- A thumb presses this to unlock a drone's folding leg.
- It sits on the end of a 3 mm steel pin, which carries the lock at its other end. Both must move as one.
- Datum: floor of an 8 mm blind bore in the leg's bracket, 7.65 mm deep. The pin passes through the floor and ends 12 mm above it.
- Travel: 4 mm inward, ending on the bore's floor.
- A coil spring, 5.5 mm outside, stands on the floor round the pin. It needs 8 mm of length at rest and 4 mm when pressed, and pushes with about 3 and 7 N.
- Mud and drizzle; used with gloves.
- 2,400 a year.

Pin, spring and bore share one axis, so the button is a plain turned piece. 7075 is light and strong enough for thin walls, and anodising protects it outdoors.

It is 8 mm long and 7.8 mm across, which leaves 0.1 mm all round in the bore. At rest its lower end is 4 mm above the floor, so the floor itself ends the travel. Its top is then flush with the pin and stands 4.35 mm out of the bracket, enough for a gloved thumb. Pressed, it still stands 0.35 mm proud.

A cup 6 mm wide and 4 mm deep takes the spring. This gives the spring its 8 mm at rest and 4 mm when pressed, without a taller button. The wall round the cup is 0.9 mm. The upper 4 mm has a 2.98 mm bore, pressed on the pin; the spring pulls on this fit with at most 7 N.

The part in OpenSCAD (millimetres):

```openscad
// Lock button. z = 0 is its lower end, at the cup's mouth, which at rest lies 4 mm above the bore's floor; z points out of the bracket.

$fn = 96;

lead_in = 0.3;
pin_press = 0.02;  // a dowel's hole is reamed so much under its size
stop_pin = 3;
button_d = 8;
button_l = 8;
button_cup = 4;
lock_play = 0.1;
button_spring_d = 5.5;

module button_profile() {
    bore = (stop_pin - pin_press) / 2;
    cup = button_spring_d / 2 + 0.25;
    r = (button_d - 2 * lock_play) / 2;
    polygon([
        [cup, 0],
        [r - lead_in, 0],
        [r, lead_in],
        [r, button_l],
        [bore, button_l],
        [bore, button_cup],
        [cup, button_cup]
    ]);
}

rotate_extrude() button_profile();
```
